Design the main housing of a flange-mounted servo motor. Distances run along the shaft from the mounting face, positive to the rear.

- Gear case: bore 105 H7, 65 deep, with a lead-in of up to 2 x 20° or 1.5 x 45°; four M8 on a 135 circle at 45°; oil-tight.
- Stator stack: 90 ±0.05 across, from -3 to 53.7, carrying 13.5 N m both ways, 60 K warmer than at assembly. Its keyway, 4.2 wide and 1.5 deep, faces down.
- Front end turns: 55 across inside, 84 outside, reaching -24.5; keep 1.5 clear around them.
- Front bearing: 47 across, from -39 to -27, 2,990 N radial; a 3 mm wave spring lies ahead of it.
- Shaft seal: 32 across, from -51 to -44.
- Rear cover: joint at 86, spigot 96 x 6, four M5 at (±49, ±25.5), 3 mm dowel at (0, 52).
- Room behind the mounting face: 145 square.
- Gear oil in front, splashes outside. 3,000 a year.

Stator, bearing and gear case must share one axis, so one A356 casting holds all three seats, turned from both ends. The room round the end turns is 92 across and lies ahead of an 87 mm shoulder that stops the stator. No steel core could be drawn from it, so the gravity die takes a sand core.

The nose keeps a 6 mm wall round that room, and the bearing's boss has 6 mm round its seat. The stator's bore is 89.91, an interference fit. Heat takes about 0.06 of it, and the smallest stack has only 0.04, so the stack is bonded in with retaining compound, and an M4 hole below, near the seat's mouth, takes a screw that keys it. The shrink fit swells the barrel; the locating band is therefore turned to 104.93. An O-ring groove lies at its root.

The flange is 9 thick, with raised pads spot-faced to 10.5 under the M8 heads. Four ribs, 42 long, give the M5 threads 15 mm of depth without thickening the whole barrel.

The part in CadQuery (millimetres):

```python
"""Main housing, built along +Z, which points to the rear, from the mounting face at Z = 0; +Y points up.

Names that end in _X are places along the shaft, so along Z.
"""

from math import cos, radians, sin, tan
import cadquery as cq

CLEAR = {3: 3.4, 4: 4.5, 5: 5.5, 8: 9}
PITCH = {3: 0.5, 4: 0.7, 5: 0.8, 20: 1.5}
LEAD_IN = 0.5
MOUNT_GROOVE_W = 3.3
MOUNT_GROOVE_DEPTH = 1.85
DOWEL_D = 3
DOWEL_DEPTH = 4
BODY_D = 105  # the barrel, and the gear case's bore (H7)
BAND_SWELL = 0.07  # the locating band is turned this much under, since the stator's shrink fit swells it
BAND_D = BODY_D - BAND_SWELL
NOSE_X, NOSE_D, NOSE_TIP_D, NOSE_ROUND, BAND_L = -62, 104.2, 104, 4, 12
FLANGE_W, FLANGE_SIDE, FLANGE_T, FLANGE_FILLET, FLANGE_EDGE = 126, 86, 9, 3, 1.5
FLANGE_RIDGE = FLANGE_W / 2 * tan(radians(1))
BOLT_CIRCLE, SPOT_D, SPOT_X = 135, 18, 10.5  # four M8
PAD_T, PAD_FOOT_W, PAD_FLANK = 11.5, 32, 40
DRAFT = 1.5
RAMP_X, COLLAR_X, PLATE_X = 76, 80, 86
COLLAR_D = 113
LUG_W = 110
LUG_H = 62
RIB_X, RIB_NOSE, RIB_LAND, RIB_FLANK, RIB_ROUND, RIB_FILLET = 44, 15, 10, 40, 3, 2
TIE_W, TIE_H, TIE_DEPTH = 98, 51, 15  # the four M5 housing screws
AXIS_H = FLANGE_W / 2 + FLANGE_SIDE / 2 * tan(radians(DRAFT))  # from the axis to the flange's parting ridge, above and below
NOSE_WALL, NOSE_ROOM_D, NOSE_BOSS_D, NOSE_BOSS_X = 8, 92, 59, -26.5  # the room stays 4 off the end turns
SHOULDER_D, SHOULDER_L = 87, 3  # the stator's stop
SEAL_D = 32
SEAL_W = 7
SEAL_X = -51
NOSE_LIP_D = 28
SPRING_X = -42
SPIGOT_D, SPIGOT_L = 96, 6
HOUSING_DOWEL = (0, 52)
FRONT_BEARING = (25, 47, 12, 32)  # 6005, floating; it passes through the stator's bore
SEAT_OVER = 0.01  # k5 journals, H7 bores
STATOR_X = -3
STATOR_D = 90
SHEET = 0.35
SHEETS = 162
STACK = SHEETS * SHEET
SHRINK_FIT = 0.09
SET_SCREW_X = STATOR_X + STACK - 2.5
TIES = [(i * TIE_W / 2, j * TIE_H / 2) for i in (-1, 1) for j in (-1, 1)]


def polar(radius, angle):
    return radius * cos(radians(angle)), radius * sin(radians(angle))


def circle_of(diameter, count, first):
    return [polar(diameter / 2, first + k * 360 / count) for k in range(count)]


BOLTS = circle_of(BOLT_CIRCLE, 4, 45)


def half_section(points):
    """A half section to revolve about Z. Points are (diameter, z) or (diameter, z, corner radius)."""
    section = cq.Sketch().polygon([(p[0] / 2, p[1]) for p in [*points, points[0]]])
    for d, z, radius in (p for p in points if len(p) == 3):
        section = section.vertices(cq.NearestToPointSelector((d / 2, z, 0))).fillet(radius).reset()
    return cq.Workplane("XZ").placeSketch(section)


def drilling(d, depth, thread=None, thread_depth=0):
    """What a drill takes out below z = 0, with its point; a thread is plain, at its major diameter."""
    mouth = [(thread, 0), (thread, -thread_depth), (d, -thread_depth)] if thread else [(d, 0)]
    return half_section([(0, 0), *mouth, (d, -depth), (0, -depth - d / 2 * tan(radians(20)))]).revolve()


def tapping(thread, depth):
    return drilling(thread - PITCH[thread], depth + 3 * PITCH[thread], thread, depth)


def housing_bore():
    """The turned inside of the main housing, from the rear face through the stator's shoulder."""
    seat, end = STATOR_D - SHRINK_FIT, STATOR_X + STACK + 0.5
    return [(SPIGOT_D + 1.2, PLATE_X), (SPIGOT_D, PLATE_X - 1.2), (SPIGOT_D, PLATE_X - SPIGOT_L - 1), (STATOR_D + 2, PLATE_X - SPIGOT_L - 1),
            (STATOR_D + 1, PLATE_X - SPIGOT_L - 2), (STATOR_D + 1, end + 1), (seat, end), (seat, STATOR_X),
            (SHOULDER_D, STATOR_X), (SHOULDER_D, STATOR_X - SHOULDER_L)]


def bearing_bore():
    """The floating bearing's seat, from the boss's end to the wave spring's shoulder."""
    seat = FRONT_BEARING[1] + SEAT_OVER
    return [(seat + 2 * LEAD_IN, NOSE_BOSS_X), (seat, NOSE_BOSS_X - LEAD_IN), (seat, SPRING_X)]


def seal_bore():
    """The shaft seal's seat, from the nose's face through the lip."""
    return [(SEAL_D + 4, NOSE_X), (SEAL_D + 2, NOSE_X + 1), (SEAL_D + 2, SEAL_X - 2), (SEAL_D, SEAL_X), (SEAL_D, SEAL_X + SEAL_W),
            (NOSE_LIP_D, SEAL_X + SEAL_W), (NOSE_LIP_D, SPRING_X)]


def nose_outside():
    """The cast nose, a little under the locating band, and the step up to it."""
    return [(NOSE_TIP_D, NOSE_X, NOSE_ROUND), (NOSE_D, -BAND_L - 0.3), (BAND_D, -BAND_L)]


def nose_room():
    """The cored room round the front end turns."""
    ramp = STATOR_X - SHOULDER_L - (NOSE_ROOM_D - SHOULDER_D) / 2
    return [(NOSE_ROOM_D, ramp, 3), (NOSE_ROOM_D, NOSE_X + NOSE_WALL, 5), (NOSE_BOSS_D, NOSE_X + NOSE_WALL, 5)]


def flange_outline():
    """A square with its corners cut; top and bottom rise to the die's parting line."""
    a, b = FLANGE_W / 2, FLANGE_SIDE / 2
    half = [(a, -b), (a, b), (b, a), (0, AXIS_H), (-b, a)]
    return cq.Workplane("XY").polyline([*half, *[(-x, -y) for x, y in half]]).close()


def housing_body(rear=PLATE_X):
    """Barrel, collar and screw ribs as they leave the die, which parts at the upright plane through the shaft's axis."""
    top, lean = LUG_H / 2, tan(radians(DRAFT))
    deep, crest = 20, LUG_W / 2
    section = (
        cq.Sketch()
        .polygon([(crest, top - RIB_LAND), (crest, top), (crest - deep, top + deep * lean), (crest - deep, top - RIB_LAND),
                  (crest - deep / 2, top - RIB_LAND - deep / 2 * tan(radians(RIB_FLANK))), (crest, top - RIB_LAND)])
        .vertices(">X")
        .fillet(RIB_ROUND)
        .reset()
    )
    nose = cq.Plane((crest, 0, RIB_X + 2), (0, 1, 0), (-sin(radians(RIB_NOSE)), 0, cos(radians(RIB_NOSE))))
    ribs = (
        cq.Workplane("XY", origin=(0, 0, RIB_X - 5))
        .placeSketch(section)
        .extrude(rear - RIB_X + 5)
        .intersect(cq.Workplane(nose).rect(200, 200).extrude(200))
        .faces("<Z")
        .edges()
        .filter(lambda e: e.Center().x > crest - deep * 0.6)
        .fillet(1.5)
        .mirror("XZ", union=True)
        .mirror("YZ", union=True)
    )
    flats = (
        cq.Workplane("XY", origin=(0, 0, RAMP_X))
        .pushPoints([(crest + 5, 0), (-crest - 5, 0)])
        .rect(10, LUG_H)
        .extrude(20)
    )
    barrel = (
        half_section([(0, 1), (BODY_D + 16, 1), (BODY_D + 16, FLANGE_T - 1), (BODY_D, FLANGE_T + FLANGE_RIDGE + 1, FLANGE_FILLET),
                      (BODY_D, RAMP_X, 4), (COLLAR_D, COLLAR_X, 3), (COLLAR_D, rear), (0, rear)])
        .revolve()
        .cut(flats)
    )
    skins = [cq.Compound.makeCompound(part.faces().vals()) for part in (barrel, ribs)]

    def at_rib_foot(edge):
        """Whether the edge is one where a rib meets the barrel or collar, short of the rear face."""
        middle = edge.positionAt(0.5)
        point = cq.Vertex.makeVertex(*middle.toTuple())
        return middle.z < rear - 0.1 and all(skin.distance(point) < 0.01 for skin in skins)

    return barrel.union(ribs).edges().filter(at_rib_foot).fillet(RIB_FILLET)


def flange_section(plane, front, thick, a=FLANGE_W / 2):
    """The flange from the side: its back is drafted both ways from the middle."""
    return (
        cq.Workplane(plane)
        .polyline([(-a, front), (a, front), (a, thick), (0, thick + FLANGE_RIDGE), (-a, thick)])
        .close()
    )


def housing_flange(front=0):
    """The flange with a pad under each bolt."""
    plate = (
        flange_section("XZ", front, FLANGE_T)
        .extrude(FLANGE_W, both=True)
        .intersect(flange_section("YZ", front, FLANGE_T, AXIS_H).extrude(FLANGE_W, both=True))
    )
    pads = (
        cq.Workplane("XY", origin=(0, 0, FLANGE_T - 1))
        .slot2D(BOLT_CIRCLE + 6 + PAD_FOOT_W, PAD_FOOT_W, 45)
        .extrude(PAD_T + 3 - FLANGE_T, taper=PAD_FLANK)
    )
    return (
        pads.union(pads.rotate((0, 0, 0), (0, 0, 1), 90))
        .intersect(flange_section("XZ", front, PAD_T).extrude(FLANGE_W, both=True))
        .union(plate)
        .intersect(flange_outline().extrude(30, both=True))
        .faces("#Z")
        .edges()
        .filter(lambda e: e.BoundingBox().zmin > FLANGE_T - 0.5)
        .fillet(FLANGE_EDGE)
    )


def make_main_housing():
    floor = BODY_D - 2 * MOUNT_GROOVE_DEPTH  # for the O-ring in the gear case's bore
    nose = half_section([(0, NOSE_X), *nose_outside(), (BAND_D, -MOUNT_GROOVE_W), (floor, -MOUNT_GROOVE_W), (floor, 0), (0, 0)]).revolve()
    inside = half_section([(0, PLATE_X), *housing_bore(), *nose_room(), (NOSE_BOSS_D, NOSE_BOSS_X), *bearing_bore(), *seal_bore()[::-1], (0, NOSE_X)]).revolve()
    housing = (
        housing_body()
        .union(housing_flange())
        .union(nose)
        .cut(inside)
        .cut(cq.Workplane("XY").pushPoints(BOLTS).circle(CLEAR[8] / 2).extrude(SPOT_X))
        .cut(cq.Workplane("XY", origin=(0, 0, SPOT_X)).pushPoints(BOLTS).circle(SPOT_D / 2).extrude(5))
    )
    for x, y in TIES:
        housing = housing.cut(tapping(5, TIE_DEPTH).translate((x, y, PLATE_X)))
    return (
        housing
        .cut(drilling(DOWEL_D + 0.1, DOWEL_DEPTH + 1).translate((*HOUSING_DOWEL, PLATE_X)))
        .cut(cq.Workplane("XZ", origin=(0, 0, SET_SCREW_X)).circle(4 / 2).extrude(BODY_D))
    )


result = make_main_housing()
```
